An assembly cart has a round table, 990 mm across, that turns by hand with a 140 kg drive unit on it. This part is the fixed base between the cart's frame and the table's bearing. Positions are from the table's centre. The frame's top is a rectangle of 50 mm tubes with M12 threads at 407 mm to each side and 217 mm fore and aft.

The bearing is 600 mm outside and 530 mm inside, and its fixed outer ring has six M5 screws at a radius of 292.5 mm. A finger guard, 982 mm across and 55 mm wide, lies on the base with six M5 screws at 463 mm. An 8 mm locking pin comes down at 410 mm and reaches 8 mm below the bearing's seat; it must lock every quarter turn. With the table square to the frame, the pin stands 15 degrees from the sideways line through the centre, counterclockwise as seen from above. Table and load weigh about 175 kg. Indoor use, 1,000 a year.

Everything here lies on one level, so a flat ring cut from plate is enough. I take 6061-T6, 15 mm thick, 990 mm across to match the table, with a 530 mm hole to match the bearing. The hole saves 9 kg and leaves about 22.

The frame's screws sit under the finger guard, so their heads must be flush. An M12 countersink is 7.4 mm deep, and 15 mm leaves as much again below it. The same thickness gives the M5 threads plenty of length.

Bending is small. A quarter of the load, 430 N, midway over the 384 mm between the long tubes, on a ring 230 mm wide, gives about 5 MPa.

Four 8.5 mm holes at 410 mm take the locking pin with 0.5 mm of play. The plate is laser-cut, then drilled, countersunk and tapped. It is too large to tumble, so its edges are broken by 0.3 mm, since hands run along them.

CAD program (CadQuery, mm):

```python
"""Table base."""

import cadquery as cq

CLEARANCE = {3: 3.4, 4: 4.5, 5: 5.5, 6: 6.6, 8: 9, 10: 11, 12: 13.5}
SUNK_HEAD = 2.24  # diameters, ISO 10642
LEG_X = 407
LEG_Y = 217
TABLE_D = 990
TABLE_T = 15
SLEW_D, SLEW_BORE = 600, 530  # the ball ring under the table
INDEX_R = 410
INDEX_ANGLE = 15

result = (
    cq.Workplane("XY")
    .circle(TABLE_D / 2)
    .circle(SLEW_BORE / 2)
    .extrude(-TABLE_T)
    .rarray(2 * LEG_X, 2 * LEG_Y, 2, 2)
    .cskHole(CLEARANCE[12], SUNK_HEAD * 12, 90)
    .polarArray(TABLE_D / 2 - 32, 0, 360, 6)
    .hole(5)
    .polarArray(SLEW_D / 2 - 7.5, 0, 360, 6)
    .hole(5)
    .polarArray(INDEX_R, INDEX_ANGLE, 360, 4)
    .hole(8.5)
)
```
